In the underside of an 11 mm thick aluminium cover, a 7.2 mm hole holds a spring of 5.8 mm outside diameter, which this part must retain and load with 33 to 51 N. The spring's end belongs 6 mm inside the cover's underside, and has to come to that depth by itself at assembly, without measuring or adjusting. The cover can be machined to suit, provided that at least 0.75 mm of wall stays on either side; nothing may stand out below, the fitter uses the 3 mm hexagon key that he already has in hand, and oil mist and damp reach the outside. The yearly need is 4,000.

Depth without adjustment calls for a screw that stops on its own head. From the top of the head to the tip it is 6 mm, so once seated flush it puts the spring's end in the right place.

The head is 9.2 mm across and 1.2 mm thick. In a 9.4 mm counterbore it leaves 0.8 mm of the cover on each side. An M8 × 0.75 thread can be cut straight into the 7.2 mm hole, and its fine pitch gets four turns into the short length left. A 7 mm relief, 1.3 mm long, lets the thread run out before the head.

The 3 mm hexagon socket is 2.2 mm deep, and drilled to 3 mm to leave room for the broach's chips.

It is turned from stainless 303 against damp. Tip, thread and the head's seat are cut in one chucking, because the distance from seat to tip sets the spring.

The part in CadQuery (millimetres):

```python
"""Detent screw, drawn head up; in the cover it sits head down. The origin is the middle of the head's top, which lies flush with the cover's underside."""

from math import radians, tan
import cadquery as cq

DRILL_POINT = 140  # of all blind holes
M4_KEY = 3
M4_SOCKET = 2.2
M8 = 8
DETENT_SCREW_L, DETENT_HEAD_D, DETENT_HEAD_H = 6, 9.2, 1.2  # length with the head
DETENT_RELIEF_D, DETENT_RELIEF_L, DETENT_PILOT = 7, 1.3, 3  # the socket takes the fitter's 3 mm key, and is drilled deeper for the broach's chips
DETENT_CHAMFER = (M8 - DETENT_RELIEF_D) / 2


def drilled(d, depth):
    """A blind hole with the drill's point, from z = 0 downward."""
    return (
        cq.Workplane("XZ")
        .polyline([(0, 0), (0, -depth - d / 2 / tan(radians(DRILL_POINT / 2))), (d / 2, -depth), (d / 2, 0)])
        .close()
        .revolve(360, (0, 0), (0, 1))
    )


screw = (
    cq.Workplane("XZ")
    .polyline([
        (0, 0),
        (DETENT_HEAD_D / 2, 0),
        (DETENT_HEAD_D / 2, -DETENT_HEAD_H),
        (DETENT_RELIEF_D / 2, -DETENT_HEAD_H),
        (DETENT_RELIEF_D / 2, -DETENT_HEAD_H - DETENT_RELIEF_L),
        (M8 / 2, -DETENT_HEAD_H - DETENT_RELIEF_L),
        (M8 / 2, -DETENT_SCREW_L + DETENT_CHAMFER),
        (M8 / 2 - DETENT_CHAMFER, -DETENT_SCREW_L),
        (0, -DETENT_SCREW_L),
    ])
    .close()
    .revolve(360, (0, 0), (0, 1))
)
socket = (
    cq.Workplane("XY")
    .polygon(6, M4_KEY, circumscribed=True)
    .extrude(-M4_SOCKET)
    .rotate((0, 0, 0), (0, 0, 1), 30)
)

result = screw.cut(drilled(M4_KEY, DETENT_PILOT)).cut(socket)
```
